On each side of a wooden display truck, the front wheel needs a fender and the cab a running board. Measure from the front axle's centre. The wheel is 50 mm across and 16 mm wide, its inner face 3 mm outboard of the flat cab side. That side runs from 25 mm ahead to 112 mm behind, and from 6 to 46.5 mm up. Three 3 mm dowels stand 13 mm out of it: one straight above the axle at 38.5 mm, two at 10.5 mm up, 64 and 96 mm behind. The load body overhangs from 106 mm back, its underside 16 mm up. Someone may press on the step's outer edge with 50 N. The shop can't bend wood. Indoor use, 1,000 pieces a year.

I make the fender and step as one profile, routed from 13 mm plywood. That isn't a common stock thickness, so the blank is glued up from two 6.5 mm birch sheets. Solid wood would have short grain in the arch. The same piece fits either side.

The arch is 7 mm thick with its underside at 35 mm radius, 10 mm clear of the tyre, and it covers 10 of the wheel's 16 mm. Bends of 12 and 18 mm radius lead into a 9 mm thick step that ends 110 mm behind the axle and 1 mm below the body. The whole inner face lies on the cab side for glue.

A 50 N press on the edge gives 650 Nmm, or 1.2 MPa over 40 mm of the step's root. That pulls across the plies, which is their weak direction, so the dowels pass right through and tie them together.

The part in CadQuery (millimetres):

```python
"""Front fender. Fender and running board in one. The origin is on the floor, 36 mm ahead of the front axle's centre and 25 mm below it; x runs back and y up."""

from math import asin, cos, degrees, radians, sin
import cadquery as cq

GLUE = 0.1
WHEEL_D = 50
AXLE_Z, FRONT_AXLE_Y = WHEEL_D / 2, 36
DECK_Z = 41
CHASSIS_T = 10
CHASSIS_Z = DECK_Z - CHASSIS_T
BODY_Y = 142
END_SETBACK = 4  # the load body's front wall stands this far behind the front edges of its sides
END_Y = BODY_Y + END_SETBACK
FENDER_W, FENDER_T, FENDER_ROUND = 13, 7, 2
FENDER_R, FENDER_NOSE = 42, 27  # outer radius, and degrees ahead of the axle
STEP_T, STEP_SWEEP_R = 9, (12, 18)  # running board, and the bends into its top and its underside
SIDE_DOWEL_D = 3
STEP_DOWEL_Y = (100, 132)
STEP_DOWELS = [(y, CHASSIS_Z + STEP_T / 2) for y in STEP_DOWEL_Y]
CROWN_DOWEL = (FRONT_AXLE_Y, AXLE_Z + FENDER_R - FENDER_T / 2)
SIDE_DOWELS = [*STEP_DOWELS, CROWN_DOWEL]


def arch_point(radius, angle):
    """The point on an arch about the front axle, at an angle in degrees."""
    return (FRONT_AXLE_Y + radius * cos(radians(angle)), AXLE_Z + radius * sin(radians(angle)))


faces = []  # the top, then the underside
for radius, z, bend in zip((FENDER_R, FENDER_R - FENDER_T), (CHASSIS_Z + STEP_T, CHASSIS_Z), STEP_SWEEP_R):
    turn = degrees(asin((z - AXLE_Z + bend) / (radius + bend)))
    nose = arch_point(radius, 90 + FENDER_NOSE)
    crown = arch_point(radius, (90 + FENDER_NOSE + turn) / 2)
    arch_end = arch_point(radius, turn)
    step_start = (FRONT_AXLE_Y + (radius + bend) * cos(radians(turn)), z)
    faces.append((nose, crown, arch_end, step_start, (END_Y, z)))
top, under = faces

fender = (
    cq.Workplane("XY")
    .moveTo(*top[0])
    .threePointArc(top[1], top[2])
    .tangentArcPoint(top[3], relative=False)
    .lineTo(*top[4])
    .lineTo(*under[4])
    .lineTo(*under[3])
    .tangentArcPoint(under[2], relative=False)
    .threePointArc(under[1], under[0])
    .close()
    .pushPoints(SIDE_DOWELS)
    .circle((SIDE_DOWEL_D + GLUE) / 2)
    .extrude(FENDER_W / 2, both=True)
    .edges("|Z")
    .edges("<X")
    .fillet(FENDER_ROUND)
)

result = fender
```
